Inside a robot's elbow a small servo motor turns the forearm through a toothed belt, and something must hold that motor and let the belt be tensioned. The forearm's axis is the datum.

Three spacer bolts with M4 threads stand at radius 39, at 45°, 225° and 315°. The motor's axis lies 38.8 out at 135°; it has a 50 mm pilot and four M4 threads on a 70 circle, at 45° to the housing's walls, and weighs 1.4 kg. Its belt pulls with 130 N at peak. Four cables, 5 to 5.5 thick, pass close to the axis, on the side away from the motor, to a comb on two M4 spacer bolts, both 23 from the axis toward 225°, one of them 19 toward 315° and the other 1 toward 135°. The housing is 124 square inside. The arm's harness, eight cables in a bundle 20 thick, passes the ends of the three spacer bolts 41 out at 0°. Yearly need: 300.

Everything here lies in one plane, so the holder is a flat plate, laser cut from 3.04 mm S235 and zinc plated.

The three fixing holes are slots, 4.5 wide and 7.5 long, all pointing along the line from the axis to the motor. The plate slides 1.5 mm each way, the motor is pulled outward with a spring scale, and the screws are tightened. Three M4 screws at 4 kN, with friction of 0.15, hold about 1.8 kN, far above the belt's pull.

A 50.3 mm hole centres the motor. Only three of its four screws are used, because the fourth would stand 4 mm from the forearm's axis, in the cables' way. There a 28 mm hole, set 10 mm away from the motor, lets the cables through and leaves a 9.6 mm web. Two tapped M4 holes take the comb's bolts. At 0° the edge is hollowed to 25 mm from the axis, which clears the harness by about 6 mm. Tumbling rounds the cut edges.

The part in build123d (millimetres):

```python
"""Motor plate 4."""

import math
from typing import NamedTuple
from build123d import *

LEAD_IN = 0.6  # chamfer at the mouth of a seat
PITCH = {3: 0.5, 4: 0.7, 5: 0.8, 6: 1, 8: 1.25, 10: 1.5, 12: 1.75, 14: 1, 16: 2, 20: 1.5, 32: 1.5}
CLEARANCE = {3: 3.4, 4: 4.5, 5: 5.5, 6: 6.6, 8: 9, 10: 11, 12: 13}
PLATE = 3.04
THICK = 6.35


def point(axis, level, a=0, b=0):
    return {"X": (level, a, b), "Y": (a, level, b), "Z": (a, b, level)}[axis[-1]]


def sign(up):
    return -1 if up[0] == "-" else 1


def seat(up, level, a=0, b=0, turn=0):
    """A place whose z points along up, and whose x is turned from a toward b."""
    return Plane(point(up, level, a, b), x_dir=point(up, 0, *polar(1, turn)), z_dir=point(up, sign(up))).location


def polar(radius, angle, centre=(0, 0)):
    return centre[0] + radius * math.cos(math.radians(angle)), centre[1] + radius * math.sin(math.radians(angle))


def rectangle(a0, b0, a1, b1, radius=0):
    return [(a0, b0, radius), (a1, b0, radius), (a1, b1, radius), (a0, b1, radius)]


def square(side, radius=0, centre=(0, 0)):
    return rectangle(centre[0] - side / 2, centre[1] - side / 2, centre[0] + side / 2, centre[1] + side / 2, radius)


def turned_by(corners, angle, centre=(0, 0)):
    return [(*polar(math.hypot(c[0], c[1]), angle + math.degrees(math.atan2(c[1], c[0])), centre), *c[2:]) for c in corners]


def wrapped(circles):
    """The outline of a band laid anticlockwise round circles (a, b, radius); a negative radius is a hollow curve."""
    normals = []
    for (a0, b0, r0), (a1, b1, r1) in zip(circles, circles[1:] + circles[:1]):
        normals.append(math.degrees(math.atan2(b1 - b0, a1 - a0) - math.acos((r0 - r1) / math.hypot(a1 - a0, b1 - b0))))
    corners = []
    for (a, b, r), start, end in zip(circles, normals[-1:] + normals[:-1], normals):
        sweep = (end - start) % 360 if r > 0 else -((start - end) % 360)
        count = math.ceil(abs(sweep) / 140)
        step = sweep / count
        corners += [(*polar(r / math.cos(math.radians(step / 2)), start + step * (k + 0.5), (a, b)), abs(r)) for k in range(count)]
    return corners


def turns(corners):
    """For each corner: its place, its radius, the way in, the way out and the angle that the outline turns by."""
    spots = [complex(*c[:2]) for c in corners]
    for k, c in enumerate(corners):
        into, out = spots[k] - spots[k - 1], spots[(k + 1) % len(spots)] - spots[k]
        into, out = into / abs(into), out / abs(out)
        yield spots[k], c[2] if len(c) > 2 else 0, into, out, math.atan2((out / into).imag, (out / into).real)


def segments(corners):
    """Lines (start, end) and arcs (start, end, middle, centre, turn) of an outline, as complex numbers."""
    bends, found = [], []
    for spot, radius, into, out, angle in turns(corners):
        leg = radius * math.tan(abs(angle) / 2)
        start, end = spot - leg * into, spot + leg * out
        centre = start + 1j * into * math.copysign(radius, angle)
        bends.append((start, end, centre + (start - centre) * complex(math.cos(angle / 2), math.sin(angle / 2)), centre, angle))
    for bend, following in zip(bends, bends[1:] + bends[:1]):
        if abs(bend[1] - bend[0]) > 1e-6:
            found.append(bend)
        if abs(following[0] - bend[1]) > 1e-6:
            found.append((bend[1], following[0]))
    return found


def face_through(corners, place):
    edges = []
    for segment in segments(corners):
        start, end, *middle = [place(p.real, p.imag) for p in segment[:3]]
        edges.append(Edge.make_three_point_arc(start, *middle, end) if middle else Edge.make_line(start, end))
    return Face(Wire(edges))


def sketch(axis, level, corners):
    return face_through(corners, lambda a, b: point(axis, level, a, b))


def prism(axis, corners, start, end, mode=Mode.ADD):
    """An outline extruded between two levels."""
    return extrude(sketch(axis, start, corners), amount=abs(end - start), dir=point(axis, math.copysign(1, end - start)), mode=mode)


def revolved(axis, profile, centre=(0, 0), mode=Mode.ADD):
    """A profile of corners (radius, level) revolved about an axis through centre."""
    half = face_through(profile, lambda r, level: point(axis, level, centre[0] + r, centre[1]))
    return revolve(half, Axis(point(axis, 0, *centre), point(axis, 1)), mode=mode)


class Holes(NamedTuple):
    """Holes drilled into a face that looks along up. kind: through, blind, reamed, tapped or tapped through. sink: a counterbore's diameter and depth.

    frame: where slanted holes lie in their piece."""

    up: str
    level: float
    at: list
    d: float
    depth: float
    kind: str = "through"
    sink: tuple = ()
    frame: Location = Location()

    @property
    def drill(self):
        return round(self.d - PITCH[self.d] + 0.01, 1) if "tapped" in self.kind else self.d

    @property
    def drilled(self):
        return self.depth + {"tapped": 3 * PITCH.get(self.d, 0), "reamed": 1.5}.get(self.kind, 0)

    def heads(self, lift=0):
        """Where the screws' heads bear."""
        level = self.level + sign(self.up) * (lift - (self.sink[1] if self.sink else 0))
        return [self.frame * seat(self.up, level, a, b) for a, b in self.at]

    def threads(self):
        end = self.level - sign(self.up) * self.depth
        return [{"male": False, "d": self.d, "pitch": PITCH[self.d], "from": point(self.up, self.level, *at), "to": point(self.up, end, *at)} for at in self.at]


class Bore(NamedTuple):
    """A round seat cut from top to floor; a fit has a lead-in."""

    up: str
    top: float
    floor: float
    d: float
    centre: tuple = (0, 0)
    fit: bool = True


class Pocket(NamedTuple):
    """An outline cleared from top to floor."""

    up: str
    top: float
    floor: float
    corners: list


def cut(*features):
    """Takes holes, bores and pockets out of the piece that is being built."""
    for f in features:
        if isinstance(f, Pocket):
            prism(f.up, f.corners, f.floor, f.top, Mode.SUBTRACT)
        elif isinstance(f, Bore):
            r, out = f.d / 2, sign(f.up)
            mouth = [(r, f.top - out * LEAD_IN), (r + LEAD_IN, f.top)] if f.fit else [(r, f.top)]
            revolved(f.up, [(0, f.floor), (r, f.floor), *mouth, (0, f.top)], f.centre, Mode.SUBTRACT)
        else:
            r, core = f.d / 2, f.drill / 2
            mouth = [(0, 0), (f.sink[0] / 2, 0), (f.sink[0] / 2, -f.sink[1]), (r, -f.sink[1])] if f.sink else [(0, 0), (r, 0)]
            run_out = [(core, -f.depth), (core, -f.drilled)] if f.kind == "tapped" else []
            tip = (0, -f.depth) if "through" in f.kind else (0, -f.drilled - core * math.tan(math.radians(31 if f.kind == "blind" else 20)))
            tool = revolved("Z", [*mouth, (r, -f.drilled if f.kind == "reamed" else -f.depth), *run_out, tip], mode=Mode.PRIVATE)
            with Locations(*[f.frame * seat(f.up, f.level, *at) for at in f.at]):
                add(tool, mode=Mode.SUBTRACT)


class Servo(NamedTuple):
    """AC servo motor: flange square and thickness, pilot, bolt circle and screw, shaft, key, length with brake and encoder, plugs."""

    side: float
    flange: float
    pilot: float
    pilot_high: float
    circle: float
    screw: int
    shaft: float
    shaft_long: float
    key: float
    length: float
    plug: float


SERVO_4 = Servo(60, 7, 50, 3, 70, 4, 11, 26, 4, 116, 12)  # 200 W
BELT_PITCH = 3
PULLEYS_4 = (48, 24)
BELT_4_TEETH = 63


def belt_span(teeth, pulleys):
    """The distance of two pulleys in a belt of so many teeth."""
    big, small = (n * BELT_PITCH / (2 * math.pi) for n in pulleys)
    span = teeth * BELT_PITCH / 2
    for _ in range(40):
        slant = math.asin((big - small) / span)
        span = (teeth * BELT_PITCH - big * (math.pi + 2 * slant) - small * (math.pi - 2 * slant)) / (2 * math.cos(slant))
    return span


def flat_piece(corners, thickness, *holes, openings=()):
    """A piece cut from sheet, lying on z = 0."""
    with BuildPart() as piece:
        prism("Z", corners, 0, thickness)
        for opening in openings:
            prism("Z", opening, 0, thickness, Mode.SUBTRACT)
        cut(*holes)
    return piece.part


def disc(diameter, centre=(0, 0)):
    return square(diameter, diameter / 2, centre)


def slot(centre, width, play, turn=0):
    return turned_by(rectangle(-(width + play) / 2, -width / 2, (width + play) / 2, width / 2, width / 2), turn, centre)


def through(spots, screw, thickness, top=None, sink=()):
    return Holes("+Z", thickness if top is None else top, spots, CLEARANCE[screw], thickness, sink=sink)


BELT_4_TURN, CABLE_HOLE_4 = 135, 28


def from_motor_4(*corners):
    """Corners (away from the motor, across) about axis 4."""
    return turned_by(corners, BELT_4_TURN + 180)


MOTOR_4_AT = polar(belt_span(BELT_4_TEETH, PULLEYS_4), BELT_4_TURN)
POSTS_4 = [polar(39, BELT_4_TURN + turn) for turn in (90, 180, 270)]
MOTOR_4_SCREWS = [polar(SERVO_4.circle / 2, BELT_4_TURN + turn, MOTOR_4_AT) for turn in (-90, 0, 90)]
WRIST_COMB_POSTS = [(19, -23), (-1, -23)]
WRIST_COMB_HOLES = through(from_motor_4(*WRIST_COMB_POSTS), 4, THICK)
WRIST_COMB_TAPS = Holes("+Z", PLATE, WRIST_COMB_HOLES.at, 4, PLATE, "tapped through")
MOTOR_PLATE_4 = wrapped([(*POSTS_4[1], 8), (46, 0, -21), (*POSTS_4[2], 8), *[(*at, 4.5) for at in MOTOR_4_SCREWS], (*POSTS_4[0], 8)])
MOTOR_PLATE_4_OPENINGS = [disc(SERVO_4.pilot + 0.3, MOTOR_4_AT), disc(CABLE_HOLE_4, *from_motor_4((10, 0))),
                          *[slot(at, CLEARANCE[4], 3, BELT_4_TURN) for at in POSTS_4]]
MOTOR_PLATE_4_HOLES = through(MOTOR_4_SCREWS, 4, PLATE)

result = flat_piece(MOTOR_PLATE_4, PLATE, MOTOR_PLATE_4_HOLES, WRIST_COMB_TAPS, openings=MOTOR_PLATE_4_OPENINGS)
```
